- Datum: centre of the aircraft, level with the motor tops, z up, mm.
- Keeps four propellers off walls when a 15 g quadcopter drifts into one at 0.5 m/s, and off the floor when it lands upside down.
- Propellers: Ø31, at x, y = ±16.5, blades about z 5.2; hubs from z 1.6 to 7.7. A fingernail must fit under the hubs.
- Motors: Ø6.0 cans on the same axes, with Ø3.2 necks to z 0.7.
- Round each can, a collar: bore 7.7, from z -3.3 to -0.4, with a 32° slot on the outer diagonal.
- Behind each slot, a spring loop, inner face R5.0 from the motor axis, underside at z -2. It must hold the guard, yet let go to a straight pull by hand.
- Room: 85 x 85, up to z 16.
- Tools without side slides. 100,000 a year.

The bump brings 0.5 x 0.015 x 0.5² = 1.9 mJ, which the guard should take by bending. It is therefore injection moulded in PP, which stands repeated flexing.

One 1.2 mm round hoop runs outside all four rotors, about 3 mm from the blade tips at the closest. A rod between neighbouring rotors would have only 2 mm to stand in. Each lobe tilts up 16.5° to a corner block whose top is at z 11.5, 3.8 mm above the hubs, so the upturned aircraft rests on the blocks.

Two 1.1 mm struts leave each motor cap, pass under the blades and sweep up to the hoop. They widen at the cap.

The caps have a 6.05 mm bore for an easy slip over the cans, and a 1.05 mm roof that leaves 0.55 mm under the hub. A lug at R5.35 snaps under each loop. Its back slopes 30° from the vertical; since a pull also draws the loop inward, a blunter back would lock.

CAD program (build123d, mm):

```python
"""Guard."""

import functools
import math
from build123d import *

ROTOR = 16.5  # each rotor axis from the middle, in x and in y
ARM = ROTOR * math.sqrt(2)
ARMS = {"front right": 225, "front left": 315, "rear left": 45, "rear right": 135}
BOARD_Z, BOARD_T = 14, 1
DECK_Z = BOARD_Z + BOARD_T
DRAFT = 1
LEAD_IN = 0.2
PLAY = 0.2
MOTOR_D, MOTOR_L, MOTOR_Z = 6, 12.2, 6.1
MOTOR_TOP = MOTOR_Z + MOTOR_L
CAP_PLAY = 0.05
COLLAR_H, COLLAR_BORE, COLLAR_LAND = 2.9, 7.7, 0.7
CLIP_R = 5
CLIP_CATCH = 2.3
CLIP_LEAD = 0.25
LUG_R = 5.35
LUG_ARC = 26
LUG_BACK = 30  # from the vertical; a pull also draws the clip inward, so a blunter back would lock
HOOP_D, STRUT_D, BEAD_D, SLEEVE_D = 1.2, 1.1, 1.7, 1.3
BEAD_X, HOOP_WAIST, HOOP_H = 1.5, 29.4, 3.5
LOBE_AT, LOBE_R, LOBE_TILT, LOBE_RISE = 18.6, 19, 16.5, 0.45
BLOCK_ARC, BLOCK_T, BLOCK_H, BLOCK_CORNER = 18, 1.05, 2.2, 1
CAP_D, CAP_ROOF, CAP_SKIRT, CAP_HOLE, CAP_EDGE = 7.45, 1.05, 3.1, 3.9, 0.65
STRUT_Y, STRUT_ROOT, STRUT_KNEE = 15.5, (19.6, 0.25), (27, -0.4)
FLARE_W, FLARE_L = 2.1, 2  # each strut widens into its cap
LUG_CATCH = BOARD_Z + CLIP_CATCH - MOTOR_TOP
LUG_NOSE = LUG_CATCH - (LUG_R - CLIP_R) / math.tan(math.radians(LUG_BACK))


def tan(degrees):
    return math.tan(math.radians(degrees))


def pod(name, z=0):
    """The place of a rotor axis, with x pointing outward along its arm."""
    return Rot(0, 0, ARMS[name]) * Pos(ARM, 0, z)


def turned(*points, arc=360):
    """A solid of revolution about z, through (radius, height) points. With arc, a sector of it to both sides of +x."""
    with BuildPart() as solid:
        with BuildSketch(Plane.XZ.rotated((0, 0, -(arc % 360) / 2))):
            Polygon(*points, align=None)
        revolve(axis=Axis.Z, revolution_arc=arc)
    return solid.part


def sector(inner, outer, low, high, arc):
    return turned((inner, low), (outer, low), (outer, high), (inner, high), arc=arc)


def lobe_arc():
    """The hoop round the rear left rotor: half a circle, tilted up toward its corner."""
    slope = Vector(1, 1, math.sqrt(2) * tan(LOBE_TILT))
    plane = Plane((LOBE_AT, LOBE_AT, HOOP_H + LOBE_RISE), x_dir=slope, z_dir=slope.cross(Vector(-1, 1, 0)))
    return Edge.make_three_point_arc(*[plane.from_local_coords(p) for p in ((0, LOBE_R), (LOBE_R, 0), (0, -LOBE_R))])


def strut_path():
    """From the cap along +x, with a slight sag, then up to the hoop."""
    root, knee = (Vector(x, STRUT_Y, z) for x, z in (STRUT_ROOT, STRUT_KNEE))
    end = Vector(lobe_arc().intersect(Plane.XZ.offset(-STRUT_Y)).vertices()[0])
    return Wire([Edge.make_line(root, knee), Edge.make_tangent_arc(knee, knee - root, end)])


def rod(path, diameter):
    with BuildPart() as solid:
        with BuildSketch(Plane(path @ 0, z_dir=path % 0)):
            Circle(diameter / 2)
        sweep(path=path)
    return solid.part


@functools.cache
def make_guard():
    """Origin: the middle, level with the tops of the motor cans."""
    arc, bead, across = lobe_arc(), Vector(BEAD_X, HOOP_WAIST, HOOP_H), Plane(origin=(0, 0, 0), z_dir=(1, -1, 0))
    bend = Edge.make_spline([bead, arc @ 0], tangents=[(1, 0.25, 0), arc % 0])
    tip, bore = arc @ 0.5, (MOTOR_D + CAP_PLAY) / 2
    with BuildPart() as block:
        add(sector(LOBE_R - BLOCK_T / 2, LOBE_R + BLOCK_T / 2, -0.05, BLOCK_H, BLOCK_ARC))
        fillet(block.edges().filter_by(GeomType.LINE).group_by(Axis.Z)[-1], BLOCK_CORNER)
        fillet([e for e in block.edges() if (e @ 0.5).Z > 0 and abs(e.length - BLOCK_T) > 0.01], BLOCK_T / 2.5)
    with BuildPart() as strut:
        path = strut_path()
        root = Plane(path @ 0, x_dir=(0, 1, 0), z_dir=path % 0)
        with BuildSketch(root):
            Ellipse(FLARE_W / 2, STRUT_D / 2 + 0.05)
        with BuildSketch(root.offset(FLARE_L)):
            Circle(STRUT_D / 2 - 0.05)
        loft()
        add(rod(path, STRUT_D))
    with BuildPart() as cap:
        split_z = STRUT_ROOT[1]
        add(turned((0, -CAP_SKIRT), (CAP_D / 2 - CAP_SKIRT * tan(DRAFT), -CAP_SKIRT), (CAP_D / 2, split_z), (CAP_D / 2 - CAP_ROOF * tan(DRAFT), CAP_ROOF), (0, CAP_ROOF)))
        fillet(cap.edges().group_by(Axis.Z)[-1], CAP_EDGE)
    with BuildPart() as lug:  # it fills the collar's slot; the clip rests on its sloping back, and lets go at a pull under the struts' roots
        root, neck, top = MOTOR_D / 2, CLIP_R - PLAY, DECK_Z + COLLAR_H - MOTOR_TOP
        add(turned((root, -CAP_SKIRT), (LUG_R - CLIP_LEAD, -CAP_SKIRT), (LUG_R, LUG_NOSE), (neck, LUG_CATCH + PLAY / tan(LUG_BACK)),
                   (COLLAR_BORE / 2 + COLLAR_LAND, top), (root, top), arc=LUG_ARC))
    with BuildPart() as quarter:
        add(rod(Wire([bend, arc, bend.mirror(across)]), HOOP_D))
        with Locations(Pos(tip) * Rot(0, 0, 45) * Pos(-LOBE_R, 0)):
            add(block.part)
        with Locations(pod("rear left")):
            add(cap.part)
            add(lug.part)
        add(strut.part)
        add(strut.part.mirror(across))
        with Locations(pod("rear left")):  # seat of the motor can, with a lead-in
            add(turned((0, -CAP_SKIRT), (bore + LEAD_IN, -CAP_SKIRT), (bore, 2.5 * LEAD_IN - CAP_SKIRT), (bore, 0), (CAP_HOLE / 2, 0), (CAP_HOLE / 2, CAP_ROOF), (0, CAP_ROOF)), mode=Mode.SUBTRACT)
    with BuildPart() as waist:
        with Locations((0, HOOP_WAIST, HOOP_H)):
            Cylinder(SLEEVE_D / 2, 2 * BEAD_X, rotation=(0, 90, 0))
            with GridLocations(2 * BEAD_X, 0, 2, 1):
                Sphere(BEAD_D / 2)
    with BuildPart() as guard:
        with PolarLocations(0, 4):
            add(quarter.part)
            add(waist.part)
    return guard.part


result = make_guard()
```
